Behind the tower's rear covers sit the truck's controllers, which give off some 150 W. Please do the left one; it meets the right one at the centre line. It must come off while the hand tiller and its guide stay put. The guide stands at x 399, within y ±52, up to z 1018.

Datum: fork heel, centre line, floor. The tower's side sheet has its outer face at y 260. It ends at x 305 up to z 1355 and at x 281 above that. The drive cover below ends at z 803, with its slanted face on x + y = 616. The roof's underside is at z 1486. M5 lugs have their faces at x 394: y 70 and 190, z 819 and 1473. Wiring reaches back to x 388. An emergency stop with a 22 mm barrel goes on the rear face at y 185, z 1240; its lead has a plug. We need 300 a year.

The tiller's guide stands only 3 mm behind the rear face, so a cover can't be pulled back. Splitting it at the centre line lets this half slide out sideways. Its edge stops at y 0.5, which leaves a 1 mm seam.

It's 2 mm DC01, cut flat with its vents and bent twice by 45°: side, slanted face, rear. The slant follows the drive cover's line. The rear face's outside is at x 396, so the sheet lies flat on the lugs and clears the wiring by 6 mm.

The front edge is stepped to match the tower: x 306 up to z 1356 and x 282 above. Top and bottom edges stop 1 mm from roof and drive cover.

Four M5 screws hold it, all from behind. Six slots of 140 × 6 mm at z 900 and six at z 1380 let warm air rise through. A 22.3 mm hole takes the stop button, which comes away with the cover once its lead is unplugged.

The model, in build123d:

```python
"""Tower cover left."""

import math
from build123d import *

SIDES = (1, -1)  # left, right
PLATE = 10
WALL = 6
SKIN = 2
CLEAR = {3: 3.4, 4: 4.5, 5: 5.5, 6: 6.6, 8: 9, 10: 11, 12: 13}  # screw holes, ISO 273
COVER_R = 4


def plus(a, b):
    return tuple(p + q for p, q in zip(a, b))


FACET = 616
BRIDGE_Z = 790
BRIDGE_TOP = BRIDGE_Z + PLATE
TOWER_HALF = 260
TOWER_TOP = 1492
TOWER_BACK = 396
ROOF_Z = TOWER_TOP - WALL
FOOT_TOP = BRIDGE_TOP + WALL
FLANGE_X, CONSOLE_X, CONSOLE_TOP = 281, 305, 1355
LUG_H = 26
LUG_Y = (190, 70)
VENT_W, VENT_L, VENT_PITCH, VENT_N, VENT_Z = 6, 140, 14, 6, (450, 690, 900, 1380)
REAR_STOP = (185, 1240)
UP = (Align.CENTER, Align.CENTER, Align.MIN)


def outline(*points):
    """A polygon through these corners, in either sense."""
    area = sum(a[0] * b[1] - a[1] * b[0] for a, b in zip(points, points[1:] + points[:1]))
    with BuildSketch() as sketch:
        Polygon(*(points if area > 0 else points[::-1]), align=None)
    return sketch.sketch


def span(u0, u1, v0, v1, r=0):
    """A rectangle between these limits, with round corners if r is given."""
    with BuildSketch() as sketch:
        with Locations(((u0 + u1) / 2, (v0 + v1) / 2)):
            RectangleRounded(abs(u1 - u0), abs(v1 - v0), r) if r else Rectangle(abs(u1 - u0), abs(v1 - v0))
    return sketch.sketch


def near(sketch, *points):
    return [min(sketch.vertices(), key=lambda v: math.dist((v.X, v.Y), p)) for p in points]


def bent(path, t, r):
    """The section of a bent sheet: one face runs along path, the metal lies to its left, r is the inside radius."""
    normals = [Vector(a[1] - b[1], b[0] - a[0]).normalized() for a, b in zip(path, path[1:])]
    mitres = [(m + n) / (1 + m.dot(n)) for m, n in zip([normals[0], *normals], [*normals, normals[-1]])]
    other = [plus(p, (t * m.X, t * m.Y)) for p, m in zip(path, mitres)]
    with BuildSketch() as sketch:
        add(outline(*path, *other[::-1]))
        for k in range(1, len(path) - 1):
            outer, inner = (path[k], other[k]) if normals[k - 1].cross(normals[k]).Z > 0 else (other[k], path[k])
            fillet(near(sketch, outer), r + t)
            fillet(near(sketch, inner), r)
    return sketch.sketch


def holes(d, *spots):
    """Circles of one diameter, to cut from a sketch."""
    with BuildSketch() as sketch:
        with Locations(*spots):
            Circle(d / 2)
    return sketch.sketch


def rods(d, length, way, *spots):
    """Round bars from each spot along way: the room that a drill leaves."""
    with BuildPart() as bars:
        with Locations(*[Plane(spot, z_dir=way).location for spot in spots]):
            Cylinder(d / 2, length, align=UP)
    return bars.part


CUT = Mode.SUBTRACT


def cover_half(front, back):
    """The left side, the slanted face and the start of the rear face of a yellow cover."""
    return [(front, TOWER_HALF), (FACET - TOWER_HALF, TOWER_HALF), (back, FACET - back)]


def rear_cover(path, back, low, high, screws, vents):
    with BuildPart() as cover:
        with BuildSketch(Plane.XY.offset(low)):
            add(bent(path[::-1], SKIN, COVER_R))
        extrude(amount=high - low)
        with BuildSketch(Plane.YZ.offset(back)):
            add(holes(CLEAR[5], *screws))
            with Locations(*vents):
                with GridLocations(1, VENT_PITCH, 1, VENT_N):
                    SlotOverall(VENT_L, VENT_W)
        extrude(amount=-SKIN, mode=CUT)
    return cover.part


TOP_COVER_SCREWS = [(s * y, z) for z in (FOOT_TOP + LUG_H / 2, ROOF_Z - LUG_H / 2) for y in LUG_Y for s in SIDES]


def tower_cover_half():  # the halves come off sideways, past the tiller
    path, middle = [*cover_half(FLANGE_X + 1, TOWER_BACK), (TOWER_BACK, 0.5)], (FACET - TOWER_BACK) / 2
    with BuildPart() as cover:
        add(rear_cover(path, TOWER_BACK, BRIDGE_TOP + 4, ROOF_Z - 1, [p for p in TOP_COVER_SCREWS if p[0] > 0],
                       [(middle, z) for z in VENT_Z[2:]]))
        with BuildSketch(Plane.XZ):  # the front edge steps back behind the tower's longer side sheet, up to z 1356
            add(span(FLANGE_X, CONSOLE_X + 1, BRIDGE_TOP, CONSOLE_TOP + 1))
        extrude(amount=-TOWER_HALF, mode=CUT)
    return cover.part


with BuildPart() as cover:
    add(tower_cover_half())
    add(rods(22.3, SKIN, (-1, 0, 0), (TOWER_BACK, *REAR_STOP)), mode=CUT)

result = cover.part
```
